Close the spring chamber of a cast door-drive housing and hold its springs in; 3,000 a year.

Use the spring axis as datum, with "rear" toward the motor. A thrust cup with a 16.03 mm shank and a 20 mm flange presses outward on the axis with 4.62 kN, from inside. Two M6 screws hold the plate, 8.5 mm to the rear and 28 mm above and below.

The housing's end face is 78 mm high. Its front wall stands 9.5 mm in front of the axis, with a round bulge of 23 mm radius about the axis. The motor's square flange begins 26 mm to the rear. A bracket lies flat on the outside, under the same screws. The plate is seen when the header is open, and the air is that of a heated building.

The plate works as a beam between its two screws. A point load at mid-span gives 4.62 kN x 56 / 4 = 65 N m. Across the cup's hole 32 mm of width remains, so 5 mm of thickness sees 485 MPa. Structural steel S355 would yield; toughened 42CrMo4 does not.

The screws stand behind the load, so the rear edge presses on the housing and adds to their pull: 4.62 x 25 / 16.5 = 7.0 kN together, 3.5 kN each.

A flat outline with three holes suits the laser. It follows the bulge at the front and stops 25 mm behind the axis, 1 mm short of the motor flange. The height falls from 78 to 68 mm toward the rear. The cup's hole is ground to 16 mm for its press fit, and the screw holes are 6.6 mm. Zinc plating keeps rust off.

The part in build123d (millimetres):

```python
"""End plate."""

import math
from build123d import *

FRONT_Y = -53.5
TOP = 39
SLOPE_Y = -29
SPRING_Y = -44
BULGE_R = 23
PLATE_SCREW = (-35.5, 28)
END_T = 5
END_REAR_Y = -19
BOSS_D = 16


def corners(points):
    """A closed outline through (x, y) or (x, y, radius), as lines (a, b) and arcs (a, middle, b)."""
    turns = []
    for before, here, after in zip(points[-1:] + points[:-1], points, points[1:] + points[:1]):
        p = Vector(*here[:2])
        if len(here) == 2 or not here[2]:
            turns.append([p])
            continue
        u, v = (Vector(*before[:2]) - p).normalized(), (Vector(*after[:2]) - p).normalized()
        half = math.radians(u.get_angle(v)) / 2
        turns.append([p + u * (here[2] / math.tan(half)), p + (u + v).normalized() * (here[2] / math.sin(half) - here[2]), p + v * (here[2] / math.tan(half))])
    runs = [run for this, following in zip(turns, turns[1:] + turns[:1]) for run in (this, [this[-1], following[0]]) if (run[0] - run[-1]).length > 1e-6]
    return [tuple((p.X, p.Y) for p in run) for run in runs]


def drawn(runs, plane=Plane.XY):
    """The face inside a closed chain of lines and arcs."""
    edges = [Edge.make_line(*run) if len(run) == 2 else Edge.make_three_point_arc(*run) for run in runs]
    face = Face(Wire(edges))
    return plane * (face if face.normal_at().Z > 0 else -face)


def end_plate_outline():
    """Seen from outside: x runs to the front, y up; the spring axis stands at x = 44, y = 0."""
    front = -FRONT_Y - 0.5
    meet = math.sqrt(BULGE_R**2 - (front + SPRING_Y) ** 2)
    runs = corners([(front, meet), (front, TOP, 4), (-SLOPE_Y, TOP, 8), (-END_REAR_Y, TOP - 5, 3), (-END_REAR_Y, 5 - TOP, 3), (-SLOPE_Y, -TOP, 8), (front, -TOP, 4), (front, -meet)])
    return [*runs[:-1], ((front, -meet), (BULGE_R - SPRING_Y, 0), (front, meet))]


END_HOLES = [((-SPRING_Y, 0), BOSS_D), *(((-PLATE_SCREW[0], side * PLATE_SCREW[1]), 6.6) for side in (1, -1))]

with BuildPart() as plate:
    extrude(drawn(end_plate_outline()), END_T)
    for at, d in END_HOLES:
        with Locations((*at, END_T)):
            Hole(d / 2)

result = plate.part
```
